Design the upper housing of a small steering servo, which hangs the servo in its chassis and closes the gear room; measure z from the servo's underside and x from its middle. It meets a 39.8 x 20 mm middle case at z 24 (lip 0.6 mm thick, 0.7 mm high), rests on the chassis at z 27 with open 4.8 mm grommet holes on a 49 x 10 mm pattern, takes four 2 mm screws from below at ±17.5, ±7.6 up to z 31, and locates a 1.5 mm pin at x -1.2 ending at z 35.7 and a 1.2 mm pin at x -10.2 ending at z 36.1. The third gear, on the 1.5 mm pin, has its hub's top at z 33.3 and teeth reaching 7.3 mm from its axis at z 31.1 to 34.3; the second gear, on the 1.2 mm pin, ends at z 34.3; the output gear's teeth reach 8.4 mm from its axis at z 24.6 to 30.6; each gear needs 0.3 mm of end float. At x 9.8 a 5.9 mm output journal turns under 92 N of side load, its thrust shoulder at z 34.3 and the horn above z 38; a lug on that gear, 3.2 mm wide and reaching 7 mm from its axis at z 30.6 to 33.9, must be stopped 97° each side of +x against 108 N, in 200,000 dry-use servos a year.

I mould it in glass-filled nylon, since the ears carry the whole servo and the screws form their own threads in 1.7 mm pilots. The mould parts at the underside of the ears, so their open holes need no side action. The ears are 2.9 mm thick, with blended roots and a gusset at each end.

A flat roof at z 36 would be pierced by the outer pin's socket, which ends at 36.35, and would leave 0.05 mm over the other. A 1.2 mm pad with a tab covers both.

The output bore is 6.0 mm, which gives the journal 0.1 mm of play. A boss inside and a plateau outside make it 3 mm long, 2.7 mm of it at full size, so 92 N is about 6 MPa.

Two buttressed ribs hang from the roof as stops, each face laid flat on the lug's flank. They meet about 1.17 x 2.8 mm of lug, near 33 MPa at 108 N. The roof is cored under pad and plateau to keep the walls even.

The part in CadQuery (millimetres):

```python
"""Top case."""

import cadquery as cq
from math import radians, sin, sqrt, tan

CASE_W = 20.2
CASE_R = 1.6
WALL = 1.2
DRAFT = 0.5
TOP_DRAFT = 1
UPPER_SEAM = 24
ROOF = 36
TOP_L, TOP_W = 39.8, 20
SEAM_GAP = 0.15  # the cases seat on their lips, so the seams stay just open
LIP_T, LIP_H, LIP_PLAY = 0.6, 0.7, 0.075  # the play is on each side
LEAD_IN, EDGE_BREAK = 0.3, 0.2
EDGE_R, ROOT_R = 0.3, 0.5  # outside edges, inside corners
BEVEL_L, BEVEL_H = 3, 1.2  # the roof falls away at the motor end
EAR_SPAN, EAR_Z, EAR_T, EAR_R = 55, 27, 2.9, 2.6
HOLE_X, HOLE_Y, HOLE_D, HOLE_SLOT = 49, 10, 4.8, 2.6
GUSSET_L, GUSSET_H, GUSSET_T = 1.7, 2.3, 1
PAD_FROM, PAD_TO, PAD_W, PAD_H, PAD_R = -16, -2.7, 18.2, 1.2, 0.5
TAB_W, TAB_TO = 4, 0.3  # covers the centre pin's socket
STEP_DRAFT, STEP_R = 3, 0.15  # sides and edges of pad and plateau
PLATEAU_FROM, PLATEAU_D, PLATEAU_H, PLATEAU_R = 1.3, 18.2, 1.4, 1.5
BOSS_D, BOSS_H = 14, 0.2
MARK_X, MARK_D, MARK_DEPTH, PIP_D = -8.7, 2.4, 0.3, 1
ROOF_CORE_H, ROOF_CORE_DRAFT = 1.1, 10
CEILING = ROOF - WALL
BOSS_TOP = ROOF + PLATEAU_H + BOSS_H
SCREW_X, SCREW_Y = 17.5, 7.6
SCREW_PITCH = 0.7
SCREW_CLEAR = 2.3
SCREW_PILOT = 1.7
SCREW_BOSS_D = 4.2
MESH_1 = (0.3, 10, 50)  # module, pinion, wheel
MESH_4 = (0.5, 12, 32)


def centre_distance(module, pinion, wheel):
    return module * (pinion + wheel) / 2


OUTPUT_X = 9.8
CENTRE_X = OUTPUT_X - centre_distance(*MESH_4)
MOTOR_X = CENTRE_X - centre_distance(*MESH_1)  # the outer pin stands over the motor shaft
TRAVEL, OVERRUN = 90, 7  # driven range each side of centre, and how far beyond it the stops stand
END_FLOAT = 0.3
GEAR_GAP = 0.5
FIRST_Z, TRAIN_TOP = 20.7, 34.3
THIRD_FACE = 3.2
DRUM_TOP = TRAIN_TOP - THIRD_FACE - GEAR_GAP
HUB_Z = 26.6
THIRD_HUB_TOP = 33.3  # sunk in the wheel, so that the roof's socket reaches down round the pin
CENTRE_PIN_D, CENTRE_PIN_L, OUTER_PIN_D, OUTER_PIN_L = 1.5, 18, 1.2, 12
CENTRE_SEAT, OUTER_SEAT, PIN_ROOM = 3, 2.5, 0.25
CENTRE_PIN_Z, OUTER_PIN_Z = FIRST_Z - CENTRE_SEAT, HUB_Z - OUTER_SEAT
SOCKET_PLAY = 0.02
PIN_BOSS_D = 3.6
PIN_BOSS_FOOT = 4
OUTER_THRUST_D = 2.9
SPLINE_D = 5.9
JOURNAL_D, SHOULDER_D, BEARING_BOSS_D = SPLINE_D, 6.8, 8.6
JOURNAL_PLAY = 0.1  # on the diameter: the least at which two mouldings of this size run free
LUG_W = 3.2
STOP_Y, STOP_TAIL = 5.5, 5.6  # from the output axis
RIB_T = 1


def level(z, x=0):
    return cq.Workplane("XY", origin=(x, 0, z))


def lean(height, angle=DRAFT):
    """How far a drafted wall leans over that height."""
    return height * tan(radians(angle))


def rounded(length, width, radius):
    return cq.Sketch().rect(length, width).vertices().fillet(radius)


def outline(length, width, inset=0):
    """Plan of the case, inset from its outer face."""
    return rounded(length - 2 * inset, width - 2 * inset, CASE_R - inset)


def cone(foot_r, top_r, height, x, y, z):
    """An upright cone, standing on z."""
    return cq.Solid.makeCone(foot_r, top_r, height, cq.Vector(x, y, z), cq.Vector(0, 0, 1))


def facing_down(z, x=0):
    return cq.Workplane(cq.Plane(origin=(x, 0, z), xDir=(1, 0, 0), normal=(0, 0, -1)))


def bevel(drop):
    """The wedge that is taken off the roof at the motor end, lowered by drop."""
    end, fall = -TOP_L / 2, BEVEL_H / BEVEL_L
    return (
        cq.Workplane("XZ")
        .polyline([
            (end - 1, ROOF - drop - BEVEL_H - fall),
            (end + BEVEL_L + 1, ROOF - drop + fall),
            (end - 1, ROOF - drop + fall),
        ])
        .close()
        .extrude(CASE_W, both=True)
    )


def ear_blends():
    """Fillets between the tops of the ears and the end walls."""
    foot = EAR_Z + EAR_T
    return (
        level(EAR_Z)
        .placeSketch(outline(TOP_L, TOP_W))
        .extrude(EAR_T + 2 * ROOT_R, taper=TOP_DRAFT)
        .union(level(foot - ROOT_R).rect(EAR_SPAN, 2 * TOP_W).extrude(ROOT_R))
        .edges(cq.selectors.BoxSelector(
            (-TOP_L / 2, -TOP_W / 2, foot - 0.1), (TOP_L / 2, TOP_W / 2, foot + 0.1)
        ))
        .fillet(ROOT_R)
        .intersect(
            level(foot - ROOT_R)
            .rect(TOP_L + 4 * ROOT_R, TOP_W - 2 * EDGE_R)
            .extrude(3 * ROOT_R, taper=STEP_DRAFT)
        )
    )


def stop_face(y):
    """Where the face of a stop crosses y at the roof: it lies flat on the lug's drafted flank."""
    angle, flank = radians(TRAVEL + OVERRUN), LUG_W / 2 - lean(ROOF - DRUM_TOP, TOP_DRAFT)
    return OUTPUT_X - flank / sin(angle) + y / tan(angle)


seat = UPPER_SEAM + LIP_H
bosses_z = TRAIN_TOP + END_FLOAT

# Shell, parted at the underside of the ears
case = (
    level(EAR_Z)
    .placeSketch(outline(TOP_L, TOP_W))
    .extrude(ROOF - EAR_Z, taper=TOP_DRAFT)
    .union(
        level(EAR_Z)
        .placeSketch(outline(TOP_L, TOP_W))
        .extrude(UPPER_SEAM + SEAM_GAP - EAR_Z, taper=DRAFT)
    )
    .cut(bevel(0))
    .edges()
    .filter(lambda e: e.BoundingBox().zmin > ROOF - 2 * BEVEL_H)
    .fillet(EDGE_R)
)

# Ears with their open holes, root blends and gussets
holes = (
    level(EAR_Z + EAR_T)
    .rarray(HOLE_X, HOLE_Y, 2, 2)
    .circle(HOLE_D / 2)
    .extrude(-EAR_T, taper=TOP_DRAFT)
)
slots = (
    level(EAR_Z + EAR_T)
    .rarray(EAR_SPAN, HOLE_Y, 2, 2)
    .rect(EAR_SPAN - HOLE_X, HOLE_SLOT)
    .extrude(-EAR_T, taper=TOP_DRAFT)
)
case = (
    case.union(
        level(EAR_Z)
        .placeSketch(rounded(EAR_SPAN, TOP_W, EAR_R))
        .extrude(EAR_T, taper=TOP_DRAFT)
    )
    .cut(holes.union(slots))
    .edges()
    .filter(lambda e: e.BoundingBox().zlen > EAR_T / 2 and abs(e.Center().x) > HOLE_X / 2 + HOLE_D / 4)
    .filter(lambda e: abs(abs(e.Center().y) - HOLE_Y / 2) < HOLE_SLOT / 2 + EDGE_BREAK)
    .fillet(EDGE_R)
    .union(ear_blends())
)
root, foot = TOP_L / 2 - EDGE_R, EAR_Z + EAR_T
gusset = (
    cq.Workplane("XZ")
    .polyline([(root, foot), (TOP_L / 2 + GUSSET_L, foot), (root, foot + GUSSET_H)])
    .close()
    .extrude(GUSSET_T / 2, both=True)
)
case = case.union(gusset).union(gusset.mirror("YZ"))

# Pad over the gear pins, with its round mark: a pip in a shallow well
pad = (
    level(ROOF)
    .moveTo(PAD_TO, -TAB_W / 2)
    .lineTo(TAB_TO - TAB_W / 2, -TAB_W / 2)
    .threePointArc((TAB_TO, 0), (TAB_TO - TAB_W / 2, TAB_W / 2))
    .lineTo(PAD_TO, TAB_W / 2)
    .lineTo(PAD_TO, PAD_W / 2 - PAD_R)
    .tangentArcPoint((PAD_TO - PAD_R, PAD_W / 2), relative=False)
    .lineTo(PAD_FROM + PAD_R, PAD_W / 2)
    .tangentArcPoint((PAD_FROM, PAD_W / 2 - PAD_R), relative=False)
    .lineTo(PAD_FROM, PAD_R - PAD_W / 2)
    .tangentArcPoint((PAD_FROM + PAD_R, -PAD_W / 2), relative=False)
    .lineTo(PAD_TO - PAD_R, -PAD_W / 2)
    .tangentArcPoint((PAD_TO, PAD_R - PAD_W / 2), relative=False)
    .close()
    .extrude(PAD_H, taper=STEP_DRAFT)
)
mark_z = ROOF + PAD_H - MARK_DEPTH
case = (
    case.union(pad)
    .edges(">Z")
    .fillet(STEP_R)
    .cut(cq.Workplane(obj=cone(MARK_D / 2 - MARK_DEPTH, MARK_D / 2, MARK_DEPTH, MARK_X, 0, mark_z)))
    .union(cq.Workplane(obj=cone(PIP_D / 2, PIP_D / 2 - 0.05, MARK_DEPTH, MARK_X, 0, mark_z)))
)

# D-shaped plateau and output boss
plateau = (
    level(ROOF)
    .moveTo(OUTPUT_X, -PLATEAU_D / 2)
    .threePointArc((OUTPUT_X + PLATEAU_D / 2, 0), (OUTPUT_X, PLATEAU_D / 2))
    .lineTo(PLATEAU_FROM + PLATEAU_R, PLATEAU_D / 2)
    .tangentArcPoint((PLATEAU_FROM, PLATEAU_D / 2 - PLATEAU_R), relative=False)
    .lineTo(PLATEAU_FROM, PLATEAU_R - PLATEAU_D / 2)
    .tangentArcPoint((PLATEAU_FROM + PLATEAU_R, -PLATEAU_D / 2), relative=False)
    .close()
    .extrude(PLATEAU_H, taper=STEP_DRAFT)
)
case = (
    case.union(plateau)
    .edges(">Z")
    .fillet(STEP_R)
    .union(cq.Workplane(obj=cone(BOSS_D / 2, BOSS_D / 2 - BOSS_H, BOSS_H, OUTPUT_X, 0, ROOF + PLATEAU_H)))
)

# Gear room, cored up under pad and plateau
room = (
    level(UPPER_SEAM)
    .placeSketch(rounded(TOP_L - 2 * WALL, TOP_W - 2 * WALL, WALL))
    .extrude(CEILING - UPPER_SEAM, taper=DRAFT)
    .edges(">Z")
    .fillet(ROOT_R)
    .cut(bevel(WALL))
)
pad_core = (
    level(CEILING, (PAD_FROM + PAD_TO) / 2)
    .placeSketch(rounded(PAD_TO - PAD_FROM - 2 * WALL, PAD_W - 2 * WALL, PLATEAU_R))
    .extrude(ROOF_CORE_H, taper=ROOF_CORE_DRAFT)
)
core_r, core_from = PLATEAU_D / 2 - WALL, PLATEAU_FROM + WALL
core_y = sqrt(core_r**2 - (OUTPUT_X - core_from) ** 2)
plateau_core = (
    level(CEILING)
    .moveTo(core_from, -core_y)
    .threePointArc((OUTPUT_X + core_r, 0), (core_from, core_y))
    .close()
    .extrude(ROOF_CORE_H, taper=ROOF_CORE_DRAFT)
)
case = case.cut(room).cut(pad_core).cut(plateau_core)

# Screw bosses and the rebate for the middle case's lip
case = case.union(
    level(CEILING)
    .rarray(2 * SCREW_X, 2 * SCREW_Y, 2, 2)
    .circle(SCREW_BOSS_D / 2)
    .extrude(seat - CEILING, taper=DRAFT)
).cut(
    level(UPPER_SEAM)
    .placeSketch(outline(TOP_L, TOP_W, WALL - LIP_T - LIP_PLAY))
    .extrude(LIP_H)
)
depth = CEILING - BEVEL_H / 2 - seat  # cored up to the roof, against sink
for x in (-SCREW_X, SCREW_X):
    for y in (-SCREW_Y, SCREW_Y):
        pilot = cone(SCREW_PILOT / 2 + lean(depth) / 2, SCREW_PILOT / 2 - lean(depth) / 2, depth, x, y, seat)
        lead_in = cone(SCREW_CLEAR / 2, SCREW_PILOT / 2, SCREW_PITCH, x, y, seat)
        case = case.cut(cq.Workplane(obj=pilot)).cut(cq.Workplane(obj=lead_in))

# Pin sockets and output bearing; their thrust faces end short of the third gear's teeth
for x, mouth, face, pin, top in (
    (MOTOR_X, bosses_z, OUTER_THRUST_D, OUTER_PIN_D, OUTER_PIN_Z + OUTER_PIN_L),
    (CENTRE_X, THIRD_HUB_TOP + END_FLOAT, PIN_BOSS_D, CENTRE_PIN_D, CENTRE_PIN_Z + CENTRE_PIN_L),
):
    case = (
        case.union(cq.Workplane(obj=cone(face / 2, PIN_BOSS_FOOT / 2, ROOF - mouth, x, 0, mouth)))
        .copyWorkplane(facing_down(mouth, x))
        .cskHole(pin + SOCKET_PLAY, pin + 2 * LEAD_IN, 90, depth=top + PIN_ROOM - mouth)
    )
shoulder_h = CEILING - bosses_z
case = (
    case.union(level(ROOF, OUTPUT_X).circle(BEARING_BOSS_D / 2).extrude(CEILING - ROOF, taper=TOP_DRAFT))
    .union(cq.Workplane(obj=cone(SHOULDER_D / 2, SHOULDER_D / 2 + shoulder_h, shoulder_h, OUTPUT_X, 0, bosses_z)))
    .copyWorkplane(facing_down(bosses_z, OUTPUT_X))
    .cskHole(JOURNAL_D + JOURNAL_PLAY, JOURNAL_D + 2 * EDGE_BREAK, 60, depth=BOSS_TOP - bosses_z)
)

# Two buttressed stops, which the output gear's lug meets only beyond the driven range
tail, back, wall = OUTPUT_X - STOP_TAIL, STOP_Y + WALL, TOP_W / 2 - WALL / 2
stop_h = ROOF - DRUM_TOP - GEAR_GAP
blade = (
    level(ROOF)
    .polyline([
        (stop_face(STOP_Y), STOP_Y),
        (stop_face(wall), wall),
        (stop_face(wall) - WALL, wall),
        (stop_face(STOP_Y) - WALL, STOP_Y),
    ])
    .close()
    .extrude(-stop_h, taper=TOP_DRAFT)
)
buttress_end = stop_face(back) - WALL / 2
buttress = (
    level(ROOF)
    .polyline([(tail, STOP_Y), (buttress_end, STOP_Y), (buttress_end, back), (tail, back)])
    .close()
    .extrude(-stop_h, taper=TOP_DRAFT)
)
stop = blade.union(buttress)
case = (
    case.union(stop)
    .union(stop.mirror("XZ"))
    .union(  # the roof is solid behind them
        level(CEILING, stop_face(back) - WALL)
        .pushPoints([(0, -back), (0, back)])
        .circle(RIB_T)
        .extrude(WALL)
    )
)

result = case
```
